Two motor controllers in a drone's wing give off 15 W together in hover, and this plate must carry that heat to the air below while closing their bay. Take the centre of its upper face as datum, x across the wing and y along the airflow. The controllers, each 40 × 20 mm, lie on that face at x -7, y ±14.

The plate lies under the wing, against a flat rim round a 64 × 54 mm opening, and only its screws locate it. Near the front inner corner the wing's skin stands up to 0.5 mm below the rim's face, so the plate must fit within a recess of 78.6 × 68.6 mm with 4 mm corners. Four posts with 1.7 mm pilot holes for 2.2 mm screws stand at x ±35, y ±30. The space underneath is open to the airstream in forward flight; in hover the nearest rotor disc is about 100 mm away. Keep the rise to about 50 K; we need 120 a year, for outdoor use.

A flat 78 × 68 mm plate shows only 53 cm² to the air. Eleven fins, 6 mm high and 68 mm long, add 11 × 2 × 6 × 68 mm² = 90 cm², for 143 cm² in all. At 15 W and a 40 K rise this needs 15/(0.0143 × 40) = 26 W/m²K. Whether the air in hover stirs that much is to be tested; the flat plate would rise about 108 K in the same air.

I mill it from 6061-T6, which conducts well and lets fins and base be one piece. The fins are 1 mm thick at 6 mm pitch, so a cutter fits the 5 mm gaps, and they run along the airflow. The base is 1 mm thick, with a flat upper face for the controllers.

The outer fins end at x ±30.5, leaving about 2 mm to the screw heads. The screw holes are 2.6 mm.

The part in OpenSCAD (millimetres):

```openscad
// Cooling plate. z points up from the middle of the base's lower face, 1 mm below the datum.

$fn = 96;
eps = 0.01;

SIDES = [-1, 1];  // left, right

function corners_of(a, b) = [for (i = SIDES, j = SIDES) [i * a / 2, j * b / 2]];

COOLING_PLATE = [78, 68, 1];
COOLING_R = 4;
COOLING_SCREWS = corners_of(70, 60);
FINS = 11;
FIN_PITCH = 6;
FIN_T = 1;
FIN_H = 6;

module plate() {
    linear_extrude(COOLING_PLATE[2])
        difference() {
            offset(r = COOLING_R)
                square([COOLING_PLATE[0] - 2 * COOLING_R, COOLING_PLATE[1] - 2 * COOLING_R], center = true);
            for (p = COOLING_SCREWS)
                translate(p) circle(1.3);
        }
}

module fins() {
    for (i = [0 : FINS - 1])
        translate([(i - (FINS - 1) / 2) * FIN_PITCH - FIN_T / 2, -COOLING_PLATE[1] / 2, -FIN_H])
            cube([FIN_T, COOLING_PLATE[1], FIN_H + eps]);
}

union() {
    plate();
    fins();
}
```
